Design the boot, tail and rear wings of a toy coupe, a shell that becomes the chest when the car is folded into a robot. Positions are from the rear axle, backward and upward, and from the centre plane. The shell hinges on two 3.2 mm pins at 6.8 mm forward and 15.6 up, free from 19.7 to 22.4 mm out; it must hold its angle by friction and come off unbroken when forced. A shaft with 3.2 mm ends, 1 mm back and 11 up, can support it. Wheels of 23 mm turn 24.8 to 32.4 mm out. Each door brings a 2.5 mm peg, 3 mm forward and 16.7 up, its tip 24.4 mm out, to be gripped. Doors and roof end at the axle, but for a tongue of the roof, 26.4 mm wide there, that narrows to a round end 20 mm back. The robot's head fills 4 to 23 mm back, 8 mm to each side, from 3 below to 13 above. The tops of the folded arms' shoulders lie 7 to 18 mm back, 12 to 24 mm out and 11.5 up. In the robot the torso's flat front, 22.8 mm back at 4 below and 24 mm back at 5.8 below, stops the shell when it is pushed. The car may be 75 mm wide. Yearly need: 100,000.

One ABS shell has to carry the hinge, hold the doors and clear wheels and head. Walls are 1.5 mm, and 2.2 at the tail, where the mesh and the fields round lamps and number plate are sunk in. The cavity leaves toward the tail; three slides form the seams of deck and wings.

Two webs reach forward inside the shell, 2.7 mm thick at the tail and 2 at the front, and each ends in a clip. The clip's seat is set 0.15 mm inward on each half, and a slit that ends 8.4 mm from the pin's centre lets its jaws spring. That gives the friction, and lips of only 0.3 mm let the pin out when the shell is forced. The webs' lower edges rest on the shaft.

Beside each web stands an eye with a 2.4 mm hole for the 2.5 mm peg. A slit runs back to 16 mm from the hole's centre and makes the eye springy.

The arches have a radius of 13.9 mm, 2.4 more than the wheels. A U-shaped notch in the deck follows the roof's tongue and lets the head through.

CAD program (FreeCAD, mm):

```python
"""Chest. x runs from nose to tail, y across and z up from the road; the rear axle lies at x = 122, z = 11.5."""

import math
import FreeCAD as App
import Part
from FreeCAD import Vector


def both(half):
    """An outline that is alike on both sides of its upright axis, from one half."""
    return [*half, *(corner for corner in flipped(half)[::-1] if corner[0])]


def across(half):
    """An outline that is alike on both sides of its level axis, from one half."""
    return [*half, *((a, -b, *radius) for a, b, *radius in half[::-1] if b)]


def flipped(corners):
    """An outline's mirror image about its upright axis."""
    return [(-a, *rest) for a, *rest in corners]


def rect(across, up):
    """The outline between two values of each coordinate."""
    return [(across[0], up[0]), (across[1], up[0]), (across[1], up[1]), (across[0], up[1])]


WALL = 1.5
SLIGHT = 0.6
SEAM_WIDTH, SEAM_DEPTH = 0.4, 0.25  # engraved panel lines
GAP, PLAY = 0.2, 0.1  # between panels and beside running faces; round a spigot or journal
CLEAR = 60  # a cut that goes right through
TIGHT = 0.15  # how far each half of a clip's seat is set inward
PIN_D = 3.2
LIP = 0.3  # of a clip, over its seat
FRONT_AXLE, WHEELBASE = 31, 91
REAR_AXLE = FRONT_AXLE + WHEELBASE
WHEEL_D = 23
AXLE_HEIGHT = WHEEL_D / 2
ARCH_R = 13.9
CHEST_SEAM = 122.2
CAR_Y, CAR_Z = -22.5, 37.5  # where the road and the car's x = 0 lie in the robot's frame, once it is folded
CRANK_Z, CRANK_LENGTH, CRANK_ANGLE = 160.5, 9, 24  # the chest link, which bears shaft and pins: height of the shaft, distance from shaft to pins, and its angle from upright, in the robot
CHEST_TURN = 125.5  # from boot to chest
REAR_ROWS = [
    (56, 31.0, (31.3, 26.0), (29.8, 30.4), (27.0, 32.7), 34.0),
    (68, 30.8, (31.2, 26.2), (29.7, 30.7), (26.8, 33.1), 34.8),
    (80, 30.8, (31.2, 26.4), (29.7, 31.0), (26.6, 33.4), 35.5),
    (92, 31.0, (31.4, 26.8), (29.7, 31.3), (26.5, 33.6), 36.0),
    (104, 31.5, (32.0, 27.0), (30.0, 31.5), (26.3, 33.8), 36.3),
    (116, 31.9, (32.3, 26.6), (29.9, 31.4), (25.8, 33.6), 36.3),
    (128, 31.4, (31.7, 26.0), (29.1, 31.0), (24.9, 33.1), 35.8),
    (140, 29.6, (29.9, 25.5), (27.6, 30.2), (23.6, 32.3), 34.9),
    (152, 26.3, (26.6, 25.0), (25.0, 28.9), (21.8, 30.9), 33.1),
    (164, 21.8, (22.1, 24.0), (20.8, 27.0), (18.3, 28.8), 30.6),
]
CABIN_ROWS = [
    (42, (27.5, 17), (26.8, 22.4), (25.6, 24.0), 30.4),
    (52, (28.4, 21), (27.4, 28.8), (25.8, 30.5), 35.9),
    (62, (28.6, 25), (25.4, 35.3), (23.5, 37.0), 40.7),
    (72, (28.4, 28), (22.7, 40.7), (20.7, 42.3), 44.4),
    (82, (28.2, 29.5), (21.3, 43.3), (19.2, 44.8), 46.3),
    (92, (28.1, 30), (21.0, 43.6), (18.8, 45.1), 46.5),
    (102, (27.9, 30), (21.0, 42.6), (18.7, 44.1), 45.6),
    (112, (27.7, 30), (21.2, 40.8), (18.8, 42.2), 43.7),
    (122, (27.2, 29.5), (21.3, 38.3), (18.9, 39.6), 40.9),
    (132, (26.1, 28), (20.7, 34.6), (18.2, 35.9), 37.8),
    (142, (24.0, 24.5), (19.5, 30.0), (17.0, 31.4), 34.5),
    (152, (21.0, 20), (17.5, 25.0), (15.0, 26.4), 30.8),
]
TAIL_SWEEP = [(33.5, 25), (31, 16), (28.5, 10.3), (26, 6.6), (22.5, 3.9), (17, 1.9), (10, 0.6), (0, 0)]
TAIL_ROWS = [(3, 156.8, 0.85), (9.5, 157.9, 0.85), (12.6, 158.9, 0.9), (14, 158.5, 0.95), (19.5, 157.4, 1), (21.6, 158.2, 1), (23.2, 157.4, 1),
             (28.6, 154.2, 1), (30.3, 153.9, 1), (39, 154.4, 1)]
FASCIA_WALL = 2.2  # nose and tail carry deep relief
RAISED, SUNK, MID_WALL = -0.27, 0.6, 1.15
MESH_PITCH, MESH_BAR, MESH_DEPTH = 1.7, 0.3, 0.36
ARCH_LIP = 1.7
NOTCH = [(CHEST_SEAM - 1, 13.9), (128.2, 11.2), (134, 9), (142.4, 5, 5.8), (142.4, 0)]
TAIL_EDGE = [(CHEST_SEAM, 6.4), (150, 5.8), (160, 3.9)]  # its lower edge, seen from the side
TAIL_BAND = [(0, 28.7), (15.5, 28.5), (25, 27.9), (26.2, 25.8), (24.8, 23.4), (15.5, 22.6), (0, 22.6)]
TAIL_MESH = rect((-15.2, 15.2), (22.8, 28.4))
TAIL_LAMPS = ([(15.9, 27.9, 0.5), (17.7, 27.8, 0.5), (17.7, 23.9, 0.5), (15.9, 23.3, 0.5)], 3, 3.6)  # outline, count, pitch
PLATE_RECESS, PLATE = [(0, 19.2), (10, 19.2), (12.4, 16.2), (11, 13.8), (0, 13.8)], [(0, 18.6), (6, 18.6, 0.6), (6, 14.3, 0.6), (0, 14.3)]
DIFFUSER = [rect((-15.8, 15.8), (3.6, 9.2)), [(16.8, 4.2), (23.6, 4.8), (23, 8.2), (16.8, 9.2)]]
DECK_SEAMS = [[(121, 19.4), (133, 18.6)], [(121, 18.3), (134, 17.4), (137.6, 13.7), (140, 8.2), (140.3, 5)], [(133.8, 17.6), (137, 21.3), (143, 22.2), (150, 22.5)]]
QUARTER_SEAMS = [[(132.2, 20.1), (143, 20.3), (146.8, 23.5)], [(146.6, 23.6), (147.6, 17), (147.4, 6.6)]]
LID_SEAM = [(22.4, 28), (22.4, 30.2)]  # down the tail, to the lamps
REFLECTOR = rect((138, 145), (11.4, 12.6))
FILLER_CAP = ((127.6, 29), 5)
WEB, WEB_FOOT = (19.9, 21.9), [(126, 24.15), (130, 23.3), (160, 22.9)]  # two webs clip onto the chest link: y of their faces; their edge over shaft and shoulder
WEB_SLOPE = 0.55
STAY = ([(146.2, 5.7), (144.9, 7.5), (157, 11.5), (157, 5.5)], 1.3)  # a rib that lands on the torso when the chest is pushed: outline, thickness
CLIP_WALL, CLIP_REACH, CLIP_SLIT = 1.25, 2.2, (8.4, 1.2)
DOOR_EYE, EYE_PEG = ((119, 28.2), 4.6, (25, 27.6)), (2.5, 2.4)  # centre, diameter, y of its faces; the tip of the door's peg, and its hole
EYE_SLIT = (135, 1.3, 1.7)  # makes the eye springy: x and width of its end, width of its mouth


def outline(corners):
    """A face through corners; a corner's third value is its radius."""
    points, path = [Vector(*corner[:2]) for corner in corners], []
    for k, (point, corner) in enumerate(zip(points, corners)):
        if len(corner) == 3:
            radius = corner[2]
            back = (points[k - 1] - point).normalize()
            on = (points[(k + 1) % len(points)] - point).normalize()
            half = back.getAngle(on) / 2
            reach = radius / math.tan(half)
            middle = point + (back + on).normalize() * (radius / math.sin(half) - radius)
            path.append([point + back * reach, middle, point + on * reach])
        else:
            path.append([point])
    edges = []
    for before, bend in zip([path[-1], *path], path):
        edges.append(Part.makeLine(before[-1], bend[0]))
        if len(bend) == 3:
            edges.append(Part.Arc(*bend).toShape())
    return Part.Face(Part.Wire(edges))


def span(width, middle=0):
    return middle - width / 2, middle + width / 2


def moved(corners, across, up):
    return [(a + across, b + up, *radius) for a, b, *radius in corners]


def polar(centre, radius, angle):
    return centre[0] + radius * math.cos(math.radians(angle)), centre[1] + radius * math.sin(math.radians(angle))


def disc(centre, diameter):
    """A round face, with its seam toward -x."""
    return Part.Face(Part.Wire([Part.Circle(Vector(*centre), Vector(0, 0, -1), diameter / 2).toShape()]))


def strip(line, width=SEAM_WIDTH):
    """The outline of a band along a line of straight pieces."""
    points = [Vector(*point) for point in line]
    normals = [Vector(a.y - b.y, b.x - a.x).normalize() for a, b in zip(points, points[1:])]
    mitres = [(a + b) * (width / 2 / (1 + a.dot(b))) for a, b in zip([normals[0], *normals], [*normals, normals[-1]])]
    return [(p.x, p.y) for p in (*(p + m for p, m in zip(points, mitres)), *(p - m for p, m in zip(points[::-1], mitres[::-1])))]


def belt(*circles):
    """A face round two circles, each a centre and a radius."""
    (a, ra), (b, rb) = circles
    way, spread = math.degrees(math.atan2(b[1] - a[1], b[0] - a[0])), math.degrees(math.acos((ra - rb) / math.dist(a, b)))
    first = [Vector(*polar(a, ra, angle)) for angle in (way + spread, way + 180, way - spread)]
    second = [Vector(*polar(b, rb, angle)) for angle in (way - spread, way, way + spread)]
    return Part.Face(Part.Wire([Part.Arc(*first).toShape(), Part.makeLine(first[2], second[0]),
                                Part.Arc(*second).toShape(), Part.makeLine(second[2], first[0])]))


def clip_seat(centre, reach):
    """Two faces: the seat of a hinge pin, two arcs that are set inward; and its lips, with a mouth that widens toward -x."""
    neck, knee = PIN_D / 2 - TIGHT - LIP, PIN_D / 3
    tip, top = math.sqrt((PIN_D / 2) ** 2 - TIGHT ** 2), PIN_D / 2 - TIGHT
    a, b, c, d = [Vector(*point) for point in moved([(-tip, 0), (0, top), (tip, 0), (0, -top)], *centre)]
    seat = Part.Face(Part.Wire([Part.Arc(a, b, c).toShape(), Part.Arc(c, d, a).toShape()]))
    mouth = [(0, -neck), (-knee, -neck), (-reach, -PIN_D / 2 - GAP), (-reach, PIN_D / 2 + GAP), (-knee, neck), (0, neck)]
    return [seat, outline(moved(mouth, *centre))]


def prism(axis, shape, start, end):
    """A face or an outline across an axis, extruded from start to end."""
    way, turn = {"x": (Vector(1, 0, 0), App.Rotation(Vector(1, 1, 1), 120)),
                 "y": (Vector(0, 1, 0), App.Rotation(Vector(1, 0, 0), 90)),
                 "z": (Vector(0, 0, 1), App.Rotation())}[axis]
    face = outline(shape) if isinstance(shape, list) else shape
    return face.transformed(App.Placement(way * start, turn).toMatrix()).extrude(way * (end - start)).removeSplitter()


def rib(faces, start, end, slope):
    """The plan of a rib along x, between two values of y, that widens by slope on the way."""
    low, high = sorted(faces)
    spread = (end - start) * math.tan(math.radians(slope))
    return [(start, low), (end, low - spread), (end, high + spread), (start, high)]


def sunk(rows, depth, slanted=True):
    """Rows of (station, points from the rim to the centre line), moved depth under the surface through them."""
    rows, out = [(at, [Vector(*p) for p in points]) for at, points in rows], []
    for k, (at, points) in enumerate(rows):
        (at0, before), (at1, after) = rows[max(k - 1, 0)], rows[min(k + 1, len(rows) - 1)]
        ways = [(b - a).normalize() for a, b in zip(points, points[1:])]
        ways = [ways[0], *((a + b).normalize() for a, b in zip(ways, ways[1:])), Vector(-1, 0)]
        normals = [Vector(way.y, -way.x) for way in ways]
        slopes = [n.dot(b - a) / (at1 - at0) * slanted for n, a, b in zip(normals, before, after)]
        out.append((at, [p - n * (depth * math.hypot(1, s)) for p, n, s in zip(points, normals, slopes)]))
    return out


def curve(points, steps):
    """An edge through points; steps are the distances between their parameters."""
    if len(points) == 2:
        return Part.makeLine(*points)
    spline = Part.BSplineCurve()
    spline.interpolate(Points=points, Parameters=[sum(steps[:k], 0.0) for k in range(len(points))])
    return spline.toShape()


def section(points, creases, steps):
    """A closed section, alike on both sides of y = 0: curves from crease to crease, and a straight line between its ends."""
    points, steps = [*points, *(Vector(p.x, -p.y, p.z) for p in points[-2::-1])], [*steps, *steps[::-1]]
    last = len(points) - 1
    ends = [0, *creases, *(last - c for c in creases[::-1]), last]
    edges = [curve(points[a:b + 1], steps[a:b]) for a, b in zip(ends, ends[1:])]
    return Part.Wire([*edges, Part.makeLine(points[-1], points[0])])


def chords(points):
    return [math.dist(a, b) for a, b in zip(points, points[1:])]


def crown(edge, middle, y):
    """The point at y of an arched panel between its edge and its height on the centre line."""
    return y, middle - (middle - edge[1]) * (0.3 * y / edge[0] + 0.7 * (y / edge[0]) ** 2)


def smooth(rows, creases, depth):
    """A smooth solid through rows of (x, points), depth under the skin."""
    steps = chords(rows[4][1])
    sections = [section([Vector(x, p.x, p.y) for p in points], creases, steps) for x, points in sunk(rows, depth)]
    return Part.makeLoft(sections, True, False, False, 8)


def haunches(depth=0.0):
    """Doors, rear wings and boot, depth under the skin."""
    rows = [(x, [(sill, 2 - depth), (sill, 15), crease, shoulder, edge, crown(edge, middle, edge[0] / 2), (0, middle)])
            for x, sill, crease, shoulder, edge, middle in REAR_ROWS]
    return smooth(rows, [2, 4], depth)


def cabin(depth=0.0):
    """Windscreen, roof, side glass and rear window, depth under the skin."""
    rows = [(x, [(foot[0], foot[1] - depth), ((foot[0] + rail[0]) / 2 + 0.3, (foot[1] + rail[1]) / 2), rail, edge,
                 (edge[0] / 2, middle - (middle - edge[1]) / 4), (0, middle)]) for x, foot, rail, edge, middle in CABIN_ROWS]
    return smooth(rows, [2, 3], depth)


def tail(depth=0.0):
    """All that lies ahead of the tail, depth under the skin."""
    lines = sunk([(z, [(y, x - back * share) for y, back in TAIL_SWEEP]) for z, x, share in TAIL_ROWS], depth, slanted=False)
    lines = [[Vector(points[0].y - 80, points[0].x + 2, z), *(Vector(p.y, p.x, z) for p in points)] for z, points in lines]
    return Part.makeLoft([section(points, [1], [1, *chords(TAIL_SWEEP)]) for points in lines], True, True)


def rear_skin(depth=0.0):
    """The car from the windscreen to the tail, as a solid."""
    return haunches(depth).common(tail(depth * FASCIA_WALL / WALL)).fuse(cabin(depth)).removeSplitter()


def mesh(corners, floor):
    """The pits of a diamond mesh in the tail of the solid floor, inside an outline that is seen along x."""
    field, step = outline(corners), MESH_PITCH / 2
    middle, tip = field.BoundBox.Center, step - MESH_BAR / math.sqrt(2)
    places = [(middle.x + i * step, middle.y + j * step) for i in range(-20, 21) for j in range(-4, 5) if (i + j) % 2 == 0]
    places = [place for place in places
              if all(field.distToShape(Part.Vertex(*polar(place, tip, angle), 0))[0] < 1e-6 for angle in range(0, 360, 90))]
    rays = Part.makeCompound([Part.makeLine(Vector(170, y, z), Vector(150, y, z)) for y, z in places])
    hits = [max((vertex.Point for vertex in edge.Vertexes), key=lambda point: point.x) for edge in rays.common(floor).Edges]
    # The rearmost face at the height of the mesh
    skin = max((face for face in floor.Faces if face.BoundBox.ZMin < middle.y < face.BoundBox.ZMax), key=lambda face: face.CenterOfMass.x)
    # A pit is a pyramid on its tip, where two grooves cross
    half = 1.25 * tip / math.sqrt(2)
    groove = prism("y", [(0, -MESH_DEPTH), (half, MESH_DEPTH / 4), (-half, MESH_DEPTH / 4)], -1, 1).rotated(Vector(), Vector(0, 0, 1), 45)
    pit = groove.common(groove.rotated(Vector(), Vector(0, 0, 1), 90)).Solids[0]
    pits = []
    for point in hits:
        normal = skin.normalAt(*skin.Surface.parameter(point))
        normal = normal * math.copysign(1, normal.x)
        turn = App.Rotation(Vector(0, 1, 0), Vector(), normal, "ZXY")
        pits.append(pit.transformed(App.Placement(point, turn).toMatrix()))
    return pits


def stencil(axis, shapes, start, end):
    """Prisms through several faces or outlines."""
    return [prism(axis, shape, start, end) for shape in shapes]


def engrave(body, prisms, floor):
    """Sinks the skin of body, inside the prisms, to the solid floor."""
    return body.cut(prisms[0].multiFuse(prisms[1:]).cut(floor))


def chest_pin():
    """Where the chest link's pins lie in the car."""
    return polar((CRANK_Z - CAR_Z, -CAR_Y), CRANK_LENGTH, CRANK_ANGLE + CHEST_TURN)


def make_chest():
    """Boot, tail and rear wings, with a notch for the head and two webs that clip onto the chest link."""
    arch, lamp = (REAR_AXLE, AXLE_HEIGHT), TAIL_LAMPS[0]
    lamps = [side(moved(lamp, k * TAIL_LAMPS[2], 0)) for k in range(TAIL_LAMPS[1]) for side in (list, flipped)]
    diffuser = [*DIFFUSER, flipped(DIFFUSER[1])]
    seams = [strip([(x, side * y) for x, y in line]) for line in DECK_SEAMS for side in (1, -1)]
    seam_floor, sunk_floor, mid_wall = rear_skin(SEAM_DEPTH), rear_skin(SUNK), rear_skin(MID_WALL)

    raised = haunches(RAISED)
    lips = [prism("y", disc(arch, 2 * (ARCH_R + ARCH_LIP)), side * 25, side * 40).common(raised) for side in (1, -1)]
    chest = rear_skin().fuse(lips).removeSplitter()
    chest = chest.common(prism("y", [*TAIL_EDGE, (TAIL_EDGE[-1][0], 50), (CHEST_SEAM, 50)], *span(80)))

    lines = stencil("z", seams, 29.5, 50)
    lines += stencil("x", [both(PLATE), *diffuser, strip(LID_SEAM), strip(flipped(LID_SEAM))], 145, 170)
    for side in (1, -1):
        lines += stencil("y", [*map(strip, QUARTER_SEAMS), REFLECTOR], side * 24, side * 40)
        inner, outer = stencil("y", [disc(FILLER_CAP[0], FILLER_CAP[1] + way * SEAM_WIDTH) for way in (-1, 1)], side * 24, side * 40)
        lines.append(outer.cut(inner))
    chest = engrave(chest, lines, seam_floor)

    band = prism("x", both(TAIL_BAND), 145, 170).cut(stencil("x", lamps, 145, 170))
    recess = prism("x", both(PLATE_RECESS), 145, 170).cut(prism("x", both(PLATE), 145, 170))
    chest = engrave(chest, [band, recess], sunk_floor)
    chest = chest.cut([rear_skin(WALL), prism("y", disc(arch, 2 * ARCH_R), *span(80)), prism("z", across(NOTCH), 25, 50)])

    # Two webs: each ends in a clip, and its lower edge rests on the link's shaft. Beside each stands an eye for a door's peg
    (x, z), half = chest_pin(), PIN_D / 2 + CLIP_WALL
    web = prism("y", [(x - CLIP_REACH, z - half + 0.05), *WEB_FOOT, (160, 45), (130, 45), (CHEST_SEAM + 3, z + half + GAP), (x - CLIP_REACH, z + half - 0.05)], *span(80))
    reach, gap = CLIP_SLIT
    web = web.cut(stencil("y", [*clip_seat((x, z), CLIP_REACH), belt(((x, z), gap / 2 + PLAY), ((x + reach - gap / 2, z), gap / 2))], *span(80)))
    (ex, ez), eye_d, faces = DOOR_EYE
    slit = [(ex - eye_d, ez - EYE_SLIT[2] / 2), (EYE_SLIT[0], ez - EYE_SLIT[1] / 2), (EYE_SLIT[0], ez + EYE_SLIT[1] / 2), (ex - eye_d, ez + EYE_SLIT[2] / 2)]
    lug = prism("y", belt(((ex, ez), eye_d / 2), ((150, ez), eye_d / 2 + 0.35)), *span(80))
    lug = lug.cut(stencil("y", [disc((ex, ez), EYE_PEG[1]), slit], *span(80)))
    parts = []
    for side in (1, -1):
        tapered = prism("z", rib([side * y for y in WEB], x - CLIP_REACH, 160, WEB_SLOPE), 20, 50)
        plan = [(ex - eye_d, side * faces[0]), (152, side * (faces[0] - 0.4)), (152, side * 34), (CHEST_SEAM + GAP, side * 34), (CHEST_SEAM + GAP, side * faces[1]),
                (ex - eye_d, side * (faces[1] - 0.1))]
        parts += [web.common(tapered), lug.common(prism("z", plan, 20, 40))]
    stay = prism("z", rib(span(STAY[1]), STAY[0][1][0], STAY[0][2][0], SLIGHT), 0, 20)
    parts.append(prism("y", STAY[0], *span(CLEAR)).common(stay))
    chest = chest.fuse([part.common(mid_wall) for part in parts]).removeSplitter()

    pits = mesh(TAIL_MESH, sunk_floor)
    for corners in diffuser:
        pits += mesh([(y, z + 1.2 * (z < TAIL_EDGE[0][1])) for y, z in corners], seam_floor)
    return chest.cut(pits)


result = make_chest()
Part.show(result)
```
